Lid for a classroom robot's controller, 20,000 a year. Datum: case centre, z = 0 at the seam, millimetres.

- Base: 109.8 × 71.8, corners R4. Its lip, 107.8 × 69.8 outside, stands 1.2 high.
- Four 2.2 tapping screws rise at (±38.8, ±31.6), tips at z −0.5. The lid must clamp the circuit board, top at z −6.4.
- Eight sockets 12.2 wide, tops at z 5.6, four at each end of the case: their mouths lie within the end walls, at x ±54.7, y ±7.7 and ±23.1.
- Display 38 × 52 × 3 at (−17, 0), top at z 9.7, with a raised pane 31.6 × 44.6. Its own adhesive gasket holds it to the lid.
- Rubber key mat, top at z 9.7, with 2.2 holes at (11, 13), (31, 13) and (31, −21). Its six keys, 7 × 7, reach z 13 at (11.5, 0), (22, 0), (32.5, 0), (22, ±12) and (10, −21).

Fingers press with 20 N. Stay below z 20.

The display and key mat both bear on the lid's inside at z 9.7. A 1.8 mm wall above that puts the outside at 11.5 mm, so the keys stand 1.5 mm proud. It is an ABS moulding, open downwards, so one core forms the whole inside.

Four bosses, 4.6 mm across at the ceiling and 4.3 mm at their tips, run from the ceiling down to the board and clamp it as the screws tighten. Their 1.75 mm pilot holes are 16.1 mm deep, level with the ceiling, though the screws bite over only 5.9 mm. Holes of 8.4 mm would leave the bosses solid for 7.7 mm above them, and the 1.8 mm wall would show sink marks outside. The core pins for these holes are slender, but they are held at the screws' end, so a slight bend near the ceiling does no harm. They narrow to 1.4 mm there and leave boss walls of 1.6 mm, where about 1.1 mm would leave no mark. A faint mark may thus remain above each boss, so the lid's top gets a fine spark-eroded texture, which makes it hard to see.

Ribs tie the bosses to the side walls, as they are 16 mm long. Ribs about as wide as the bosses, 4.4 mm, would cause sink marks too, so they are 0.7 mm thick at the ceiling and 0.5 mm at their feet. The bosses would stand only 0.1 to 0.3 mm off plain side walls, too little for the core's steel beside a thin rib. These walls are therefore hollowed by 0.7 mm beside each boss, 4 mm wide and from the rebate up to the ceiling, which makes it at least 0.8 mm. The ribs suit the 1.1 mm of wall left there; under the rounded top edge it is 0.9 mm.

A rebate half the wall wide fits over the base's lip. The socket notches are 12.8 mm wide and run up from the rim, so they need no slides. A 2 mm high frame locates the display round a 32 × 45 mm window. Three 2.4 mm pegs grip the mat's smaller holes, and the key openings are 7.6 mm square. The outer top edge is rounded to 2.5 mm.

The part in CadQuery (millimetres):

```python
"""Controller lid."""

import cadquery as cq

DRAFT = 0.6
SCREW_PILOT = 1.75
BOSS_D = 4.4
BOSS_ROOM, BOSS_RIB = 0.8, 0.7  # the core's steel between boss and side wall, and the rib that crosses it
BOARD_T, RIB, GAP = 1.6, 1.2, 0.1
SOCKET_L, SOCKET_W, SOCKET_H = 13, 12.2, 12  # 6P6C modular jack
CASE_L = 109.8
CASE_W = 71.8
CASE_R = 4
CASE_WALL = 1.8
LID_H = 11.5
LID_EDGE_R = 2.5
LIP_H = 1.2
CASE_SCREW_X = 38.8
CASE_SCREW_Y = 31.6
MAIN_BOARD_Z = -8
PORT_PITCH = 15.4
PORT_X = 54.7
DISPLAY_X = -17
DISPLAY_L = 38
DISPLAY_W = 52
WINDOW_L = 32
WINDOW_W = 45
KEYS = [(22, 0), (11.5, 0), (32.5, 0), (22, 12), (22, -12), (10, -21)]
KEY_SIDE = 7
MAT_PEGS = [(31, 13), (31, -21), (11, 13)]
MAT_PEG_D = 2.4


def rounded_rectangle(length, width, corner):
    return cq.Sketch().rect(length, width).vertices().fillet(corner)


def rounded_block(length, width, corner, height, edge):
    """A drafted block from z = 0 up to height, with its far edge rounded."""
    return (
        cq.Workplane("XY")
        .placeSketch(rounded_rectangle(length, width, corner))
        .extrude(height, taper=DRAFT)
        .faces(">Z")
        .edges()
        .fillet(edge)
    )


CASE_SCREWS = [(a * CASE_SCREW_X, b * CASE_SCREW_Y) for a in (-1, 1) for b in (-1, 1)]
BOARD_TOP = MAIN_BOARD_Z + BOARD_T
CEILING_Z = LID_H - CASE_WALL


def port_windows():
    """Notches for the sockets, up into the lid."""
    return (
        cq.Workplane("XY", origin=(0, 0, -2 * LIP_H))
        .rarray(2 * PORT_X, PORT_PITCH, 2, 4)  # motors at -x, sensors at +x
        .rect(SOCKET_L, SOCKET_W + 6 * GAP)
        .extrude(BOARD_TOP + SOCKET_H + GAP + 2 * LIP_H, taper=DRAFT)
    )


def lid_body():
    return rounded_block(CASE_L, CASE_W, CASE_R, LID_H, LID_EDGE_R)


def ceiling():
    return cq.Workplane("XY", origin=(0, 0, CEILING_Z))


lid = lid_body().cut(
    rounded_block(CASE_L - 2 * CASE_WALL, CASE_W - 2 * CASE_WALL, CASE_R - CASE_WALL, CEILING_Z, LID_EDGE_R - CASE_WALL)
)
lid = lid.cut(
    cq.Workplane("XY")
    .placeSketch(rounded_rectangle(CASE_L - CASE_WALL, CASE_W - CASE_WALL, CASE_R - CASE_WALL / 2))
    .extrude(LIP_H + GAP)
)

# Hollows in the side walls make room for the core's steel round the bosses
lid = lid.cut(
    ceiling().pushPoints(CASE_SCREWS).circle(BOSS_D / 2 + GAP + BOSS_ROOM).extrude(-CEILING_Z, taper=-DRAFT)
)
lid = lid.union(
    ceiling().pushPoints(CASE_SCREWS).circle(BOSS_D / 2 + GAP).extrude(BOARD_TOP - CEILING_Z, taper=DRAFT)
)
lid = lid.union(
    ceiling()
    .rarray(2 * CASE_SCREW_X, CASE_W - 2 * CASE_WALL - 1, 2, 2)
    .rect(BOSS_RIB, 3)  # from inside the boss into the hollowed wall
    .extrude(LIP_H + 2 * GAP - CEILING_Z, taper=DRAFT)
)

lid = lid.union(
    ceiling()
    .center(DISPLAY_X, 0)
    .rect(DISPLAY_L + 2 * (RIB + GAP), DISPLAY_W + 2 * (RIB + GAP))
    .rect(DISPLAY_L + 2 * GAP, DISPLAY_W + 2 * GAP)
    .extrude(-2)
)
lid = lid.union(ceiling().pushPoints(MAT_PEGS).circle(MAT_PEG_D / 2).extrude(-2))

lid = lid.cut(
    ceiling()
    .center(DISPLAY_X, 0)
    .placeSketch(rounded_rectangle(WINDOW_L, WINDOW_W, 1))
    .extrude(CASE_WALL)
)
lid = lid.cut(
    ceiling()
    .pushPoints(KEYS)
    .placeSketch(rounded_rectangle(KEY_SIDE + 6 * GAP, KEY_SIDE + 6 * GAP, 1.8))
    .extrude(CASE_WALL)
)

lid = lid.cut(
    cq.Workplane("XY", origin=(0, 0, BOARD_TOP))
    .pushPoints(CASE_SCREWS)
    .circle(SCREW_PILOT / 2)
    .extrude(CEILING_Z - BOARD_TOP, taper=DRAFT)  # up to the ceiling, against sink marks
)
lid = lid.cut(port_windows())

result = lid
```
